This part joins a robot's upper arm tube to the output of its shoulder joint. Take the output's face as datum, with its axis as centre.

The output has a 20 mm spigot, 2 mm high, and twelve M4 threads on a 45 mm circle. A 3 mm dowel on the same circle, midway between two screws, stands out 4.8 mm. The screws go in from the arm's side, on a steel ring 53.5 mm across and 2.28 mm thick.

The tube is 6061, 50.8 mm across with a 1.6 mm wall. Its axis crosses the joint's axis at right angles, 29 mm from the face, and leaves in the dowel's direction. The joint is permanent. Power and signal leads come out of the spigot's bore and must get into the tube.

The joint gives 47 N m steadily and 65 N m at peak, about its own axis. We build 40 a year.

A cup does both jobs: its floor bolts to the joint, and its wall takes the tube. I turn it from 6061 bar, which welds to the tube.

It is 60 mm across and 58 mm long, so 3.6 mm of wall stands past the tube on each side for the weld. The bore is 54 mm. That passes the 53.5 mm ring and leaves 1 mm beside the 7 mm screw heads.

The floor is 5 mm thick. Twelve screws at 4 kN hold by friction 12 × 4,000 × 0.15 × 0.0225 = 162 N m, 2.5 times the peak. The dowel only sets the angle, in a 3.02 mm reamed hole.

A 28 mm hole in the wall lets the leads into the tube and leaves about 10 mm of wall all round inside the tube's bore.

Welding pulls the floor out of true. Face, pilot bore and bolt circle are therefore cut after it.

CAD program (build123d, mm):

```python
"""Arm hub 25."""

import math
from collections import namedtuple
from types import SimpleNamespace
from build123d import *

ARM_FACE = 110
UPPER_TUBE_Y = 139
ARM_HUB_D = 60
HUB_FLOOR = 5
BOARD = 1.6
PITCH = {2.5: 0.45, 3: 0.5, 4: 0.7, 5: 0.8, 6: 1.0, 7: 0.75, 8: 1.0, 12: 1.0}
CLEARANCE = {2.5: 2.9, 3: 3.4, 4: 4.5, 5: 5.5}
KEY_LENGTH = 6
REAM_STOCK = 0.2  # a reamed hole is drilled so much smaller
DOWEL_PLAY = 0.02
ENCODER_HUB, ENCODER_RING, SENSOR_ROOM = 4.5, 6.6, 1.4  # on the shaft, past its end, and on to the board
CUP_WASHER = 2
TUBE_SEAT = 12
SHIM, SHIM_PLAY = 0.1, 0.4  # beside a ring of full width; its play clears the seat's corner
SPACER_LAND = 10
SHIELD_FLANGE, END_FLOAT, SPRING_ROOM = 2, 0.5, 1.5


def module_sizes(**sizes):
    """A joint module. Its z runs from the output face back to the drive board."""
    m = SimpleNamespace(**sizes)
    m.flange_front = m.face - 1.5
    m.flange_back = m.flange_front + m.flange_thick
    m.spline_z, m.cup_z = m.face - m.spline, m.face - m.gear_length
    m.washer_z = m.cup_z - CUP_WASHER
    m.race_z, m.tube_z = m.washer_z - m.race[2], m.washer_z - TUBE_SEAT
    m.shim_z = m.race_z - SHIM
    m.shims = {"Inner": (m.race[0] + SHIM_PLAY, m.shoulders[0]), "Outer": (m.shoulders[1], m.race[1] - SHIM_PLAY)}
    m.cap_z, m.case = m.face + m.gear_thread - m.gear_bolts[3], m.gear_bolts[0] + 6
    m.seal_z = m.face + 2
    m.bearing_z = m.seal_z + m.seal[2] + 1
    m.stator_z = m.bearing_z + m.bearing[2] + 1
    m.rotor_z = m.stator_z + (m.stator_length - m.stack) / 2
    m.shield_z = m.stator_z + m.stator_length + 2
    m.rear_z = m.shield_z + END_FLOAT  # the rear bearing slides in the end shield, and a wave spring preloads both bearings
    m.shield_seat = END_FLOAT + m.bearing[2] + SPRING_ROOM
    m.shield_thick = m.shield_seat + 1.5
    m.brake_z = m.shield_z + m.shield_thick
    m.housing_end = m.brake_z - SHIELD_FLANGE
    m.waist = m.stator_z - 3, m.housing_end - SPACER_LAND
    m.shaft_start, m.shaft_end = min(m.spline_z, m.face - KEY_LENGTH), m.brake_z + m.brake[1] + 0.5 + ENCODER_HUB
    m.tube, m.tube_bearing_z = m.tube_bearing[0], m.shaft_end - m.tube_bearing[2]
    m.ring_face = m.shaft_end + ENCODER_RING
    m.board_z = m.ring_face + SENSOR_ROOM
    m.board_top = m.board_z + BOARD
    m.sleeve = math.ceil(m.sleeve_out + m.board_top + 0.4)
    m.notch_z, m.rim_r = m.shield_z + 1, m.board / 2 - 1.5  # the motor's lead leaves the housing, and passes the board
    m.keys = [(m.cam_seat / 2, m.face - 2.2), (m.rotor_seat / 2, m.rotor_z + m.stack / 2 + 0.5), (m.bearing[0] / 2, m.brake_z + 4)]
    return m


LARGE = dict(family="large", output_pilot=20, dowel=(3, 12), dowel_out=6, gear_thread=6, wire_bore=9.525, sleeve_out=6,
             tube_bearing=(12, 18, 4), bearing=(20, 32, 7), seal=(20, 28, 4), shaft_bore=13, cam_seat=18, collar=23.5, rotor_seat=22,
             stator=(32, 50), body=62, spacer_r=28, lead_r=22, brake=(48, 13), brake_bolts=(43, 2, 2.5, 20),
             board=65, socket_r=27, skin_socket=(8.5, 26), motor_plug=17.5, spring=(25, 31.6, 0.5, 80), bearing_names=("6804", "6701"))
SIZE_25 = module_sizes(**LARGE, size=25, gear=85, gear_length=17, spline=7, gear_bolts=(75, 12, 3, 40), cup=63, boss=(20, 40, 2), cup_bolts=(30, 9, 5, 12),
                       race=(40, 65, 10), shoulders=(47, 59), output=56, output_bolts=(45, 12, 4, 14),
                       face=36.5, flange=88, flange_thick=8, pilot=66, mount_bolts=(78, 6, 4, 18), from_behind=True, stack=20, stator_length=27)


def facing(origin, z, x):
    return Plane(origin=origin, z_dir=z, x_dir=x)


PX = Vector(1, 0, 0)
PZ = Vector(0, 0, 1)
Turned = namedtuple("Turned", "start outside inside lead_in", defaults=[(), 0.3])  # steps (diameter, to z) from start
Holes = namedtuple("Holes", "plane spots d depth kind through", defaults=["drill", True])  # the plane looks out of the metal


def contour(shape):
    """Half the section of a turned shape as (r, z), with a lead-in on each outer corner."""
    def stairs(steps):
        return [(d / 2, z) for (d, end), start in zip(steps, [shape.start] + [z for _, z in steps]) for z in (start, end)]
    corners = stairs(shape.outside) + stairs(shape.inside or [(0, shape.outside[-1][1])])[::-1]
    points = []
    for a, b, c in zip(corners[-1:] + corners, corners, corners[1:] + corners):
        convex = (b[0] - a[0]) * (c[1] - b[1]) > (b[1] - a[1]) * (c[0] - b[0])
        size = shape.lead_in * (convex and b[0] > 0 and min(math.dist(a, b), math.dist(b, c)) > 2.2 * shape.lead_in)
        points += [tuple(q + (p - q) * size / math.dist(n, b) for p, q in zip(n, b)) for n in (a, c)] if size else [b]
    return points


def turn(shape):
    with BuildSketch(Plane.XZ) as profile:
        Polygon(*contour(shape), align=None)
    revolve(profile.sketch, Axis.Z)


def pins(plane, spots, d, length, mode=Mode.ADD):
    with BuildSketch(plane) as circles:
        with Locations(*spots):
            Circle(d / 2)
    extrude(circles.sketch, amount=length, mode=mode)


def drill(*patterns):
    for h in patterns:
        pins(h.plane, h.spots, h.d, -h.depth, Mode.SUBTRACT)
        if h.kind == "tap" and not h.through:
            pins(h.plane, h.spots, h.d - PITCH[h.d], -h.depth - 3 * PITCH[h.d], Mode.SUBTRACT)
        if h.kind == "ream" and not h.through:
            pins(h.plane, h.spots, h.d - REAM_STOCK, -h.depth - 1, Mode.SUBTRACT)


def circle_of(diameter, count, first=0):
    return [(diameter / 2 * math.cos(a), diameter / 2 * math.sin(a)) for a in (math.radians(first + 360 * k / count) for k in range(count))]


CENTRE = [(0, 0)]


def output_spots(m):
    return circle_of(*m.output_bolts[:2], 180 / m.output_bolts[1])


def output_seat(m, plane, thick):
    """Pilot bore, screw holes and dowel hole where a link lies on a module's output."""
    return [Holes(plane, CENTRE, m.output_pilot, thick, "bore"), Holes(plane, output_spots(m), CLEARANCE[m.output_bolts[2]], thick),
            Holes(plane, [(m.output_bolts[0] / 2, 0)], m.dowel[0] + DOWEL_PLAY, thick, "ream")]


ARM_HUB_LENGTH = 2 * (UPPER_TUBE_Y - ARM_FACE)
ARM_HUB = Turned(-ARM_HUB_LENGTH, [(ARM_HUB_D, 0)], [(ARM_HUB_D - 6, -HUB_FLOOR), (SIZE_25.output_pilot, 0)], 0.5)


def arm_hub_holes(m):
    return [*output_seat(m, Plane.XY, HUB_FLOOR), Holes(facing((ARM_HUB_D / 2, 0, -ARM_HUB_LENGTH / 2), PX, PZ), CENTRE, 28, 8, "mill")]


m = SIZE_25
shape = ARM_HUB
holes = arm_hub_holes(m)

with BuildPart() as piece:
    turn(shape)
    drill(*holes)

result = piece.part
```
